In a hip prosthesis, this part sits in the nylon seat of the pelvic socket and passes the wearer's weight to the hip joint bolted on in front. 200 a year.

The datum is the lower front edge of the joint's mounting face.
- The mounting face rises from the datum at 59° to the level seat, its top leaning forward. The hip joint's plate against it is 30 mm wide and 66 mm tall.
- Two M8 bolts enter square to that face from the front, 32 and 57 mm up it.
- Two M4 screws enter from behind, through the socket's wall, 19 and 44.5 mm up.
- Body weight of 1,000 N presses down on the seat, at worst 70 mm behind the datum.
- Nothing may lie more than 9 mm below the datum.
- Sweat reaches it.

The weight acts well behind the bolts, so a flat plate would leave the nylon seat to carry the bending. I make an angle: an upright 11 mm thick against the joint, and an arm that reaches 70 mm back under the seat.

It is milled on its side from 7075, 30 mm wide like the joint's plate, then clear-anodised against sweat. The arm tapers to 3 mm at its end, as the bending does. With all 1,000 N on the tip, the section 20 mm from it is 6.4 mm thick and sees 20,000 / 202 ≈ 100 MPa, far below yield. A 24 mm radius fills the inner corner, where arm and upright meet.

The M8 threads run through the full 11 mm. The M4 threads are blind from the back, 8.6 mm deep, and their 3.3 mm core holes go to 10 mm, which leaves 1 mm before the mounting face. A common drill's point is as long as that and would break through, so the core holes are finished with a flat-bottomed drill and the face stays whole. The top is cut level.

The part in OpenSCAD (millimetres):

```openscad
// Anchor plate.

$fn = 96;

ANKLE_SET = [2.5, 1.5];
THIGH_SET = [3.5, 2.5];
PITCH = 0.7;  // M4
MOUNT_SLOPE = 65;  // the mounting face in the hip joint's own frame, which leans 6 degrees in the socket: that leaves 59 to the seat
MOUNT_PLATE = [-15, 15, 0, 66, 8];
LINK_BOLT = 32;
PLATE_BOLT = 57;
ANCHOR_SLOPE = MOUNT_SLOPE - ANKLE_SET[0] - THIGH_SET[0];
ANCHOR_THICK = 11;
ANCHOR_UPRIGHT = 69;
ANCHOR_CORNER = [0, 24];  // the corner: its height on the face, its radius
ANCHOR_ARM = [[9, -7.5, 6], [70, -7.5, 1.2], [70, -4.5, 1.2]];  // from the foot of the socket's face
ANCHOR_SCREWS = [19, 44.5];
ANCHOR_THREAD_DEPTH = 8.6;
eps = 0.01;

function unit(v) = v / norm(v);

function turned(v, angle) = [v.x * cos(angle) - v.y * sin(angle), v.x * sin(angle) + v.y * cos(angle)];

// The points of a corner p with radius r, between its neighbours.
function rounded(before, p, after, r) =
    r == 0 ? [p] :
    let (
        back = unit(before - p),
        on = unit(after - p),
        half = acos(back * on) / 2,
        centre = p + unit(back + on) * r / sin(half),
        start = p + back * r / tan(half) - centre,
        way = on.x * back.y - on.y * back.x > 0 ? 1 : -1,
        sweep = way * (180 - 2 * half),
        steps = ceil($fn * abs(sweep) / 360)
    )
    [for (i = [0 : steps]) centre + turned(start, sweep * i / steps)];

// A face through corners [u, v, radius].
module outline(corners) {
    n = len(corners);
    points = [for (c = corners) [c.x, c.y]];
    polygon([
        for (k = [0 : n - 1])
            each rounded(points[(k + n - 1) % n], points[k], points[(k + 1) % n], corners[k][2])
    ]);
}

// Extrudes a side profile (y, z) from x0 to each side.
module across(x0) {
    rotate([90, 0, 90])
        linear_extrude(2 * x0, center = true)
            children();
}

// A corner of the side profile, up the socket's face and at a depth behind it.
function in_anchor(up, depth, radius) = [
    depth * sin(ANCHOR_SLOPE) - up * cos(ANCHOR_SLOPE),
    depth * cos(ANCHOR_SLOPE) + up * sin(ANCHOR_SLOPE),
    radius
];

// The same place for a tool, whose z points out of the socket's face.
module in_anchor(up, depth) {
    rotate([180 - ANCHOR_SLOPE, 0, 0])
        translate([0, up, -depth])
            children();
}

module hole(d, depth) {
    translate([0, 0, -eps])
        cylinder(d = d, h = depth + eps);
}

// A blind thread, with its core hole two pitches deeper.
module tapped(d, depth, pitch = PITCH) {
    hole(d, depth);
    hole(d - pitch, depth + 2 * pitch);
}

ANCHOR_BACK = [
    in_anchor(ANCHOR_CORNER[0], ANCHOR_THICK, ANCHOR_CORNER[1]),
    in_anchor(ANCHOR_UPRIGHT - ANCHOR_THICK / tan(ANCHOR_SLOPE), ANCHOR_THICK, 0),
    in_anchor(ANCHOR_UPRIGHT, 0, 0)
];
ANCHOR_PLATE = concat([[0, 0, 0]], ANCHOR_ARM, ANCHOR_BACK);

difference() {
    across(MOUNT_PLATE[1])
        outline(ANCHOR_PLATE);
    for (up = [LINK_BOLT, PLATE_BOLT])
        in_anchor(up, ANCHOR_THICK)
            hole(8, ANCHOR_THICK + eps);
    for (up = ANCHOR_SCREWS)
        in_anchor(up, ANCHOR_THICK)
            tapped(4, ANCHOR_THREAD_DEPTH);
}
```
